A wheeled cabinet for a welding robot needs its front closed, together with the left half of its low front deck.

Sizes count from the cabinet's middle, its front face and the workshop floor.

- Side walls: inner faces 358 mm left and right.
- Lower edge at 105 mm. Two frame beams lie behind, at 108 to 168 mm and 478 to 538 mm, and carry the part.
- Left half: deck surface at 560 mm, reaching back 290 mm to a sloping sheet. Hand controls of about 1 kg lie on it.
- Right half: a thick plate with its underside at 550 mm starts 1 mm right of the middle and comes to the front face.
- Two removable panels, 301 × 393 mm, sit flush in the front, with centres 170 mm left and right and 316 mm up. They need 1.5 mm of gap all round.
- Spatter, grinding dust, knocks. 300 a year.

Front and left deck are made from one sheet, so the left deck's front edge is a rounded bend and not a weld. The frame carries the loads, and 2 mm DC01 is enough for the hand controls. Laser cutting and one bend need no special tooling at 300 a year.

The left half rises to 560 mm and bends back 290 mm with an inner radius of 2 mm. The right half stays flat and ends at 549.5 mm, half a millimetre under the thick plate, so the sheet never props it up.

Two openings of 304 × 396 mm give the panels their 1.5 mm gap. They leave upright strips 36 mm wide at both sides and in the middle. Above and below, the beams show in the openings, so the panels can rest on them and be screwed there.

The model, in build123d:

```python
"""Front skin. The front, bent over into the left half of the deck; the arm plate takes the right half."""

from build123d import *

def section(points, plane=Plane.XY):
    """A closed outline; a third number rounds that corner."""
    with BuildSketch(plane) as outline:
        corners = [p[:2] for p in points]
        area = sum(a[0] * b[1] - b[0] * a[1] for a, b in zip(corners, corners[1:] + corners[:1]))
        Polygon(*(corners if area > 0 else corners[::-1]), align=None)
        for p in points:
            if len(p) > 2:
                fillet(outline.vertices().sort_by_distance((p[0], p[1], 0))[0], p[2])
    return outline.sketch


def block(x0, x1, y0, y1, z0, z1, mode=Mode.ADD):
    with Locations((min(x0, x1), min(y0, y1), min(z0, z1))):
        Box(abs(x1 - x0), abs(y1 - y0), abs(z1 - z0), align=Align.MIN, mode=mode)


WIDTH = 720
BOTTOM = 105
DECK = 560
SLOPE_FOOT = 290
SHEET = 2
BEND_R = 2
PLATE_T = 10
HALF = WIDTH / 2
INNER = HALF - SHEET
PANEL_Z = (118, 514)
FRONT_OPENING = (18, 322)


def opening(u0, u1, v0, v1, inset=0, r=2):
    return section([(u0 + inset, v0 + inset, r), (u1 - inset, v0 + inset, r), (u1 - inset, v1 - inset, r), (u0 + inset, v1 - inset, r)])


def front_openings():
    a, b = FRONT_OPENING
    return [opening(a, b, *PANEL_Z), opening(-b, -a, *PANEL_Z)]


with BuildPart() as skin:
    bent = [(0, BOTTOM), (SHEET, BOTTOM), (SHEET, DECK - SHEET, BEND_R), (SLOPE_FOOT, DECK - SHEET), (SLOPE_FOOT, DECK), (0, DECK, BEND_R + SHEET)]
    extrude(section(bent, Plane.YZ), -INNER)
    block(0, INNER, 0, SHEET, BOTTOM, DECK - PLATE_T - 0.5)
    extrude([Plane.XZ * cut.face() for cut in front_openings()], -SHEET, mode=Mode.SUBTRACT)

result = skin.part
```
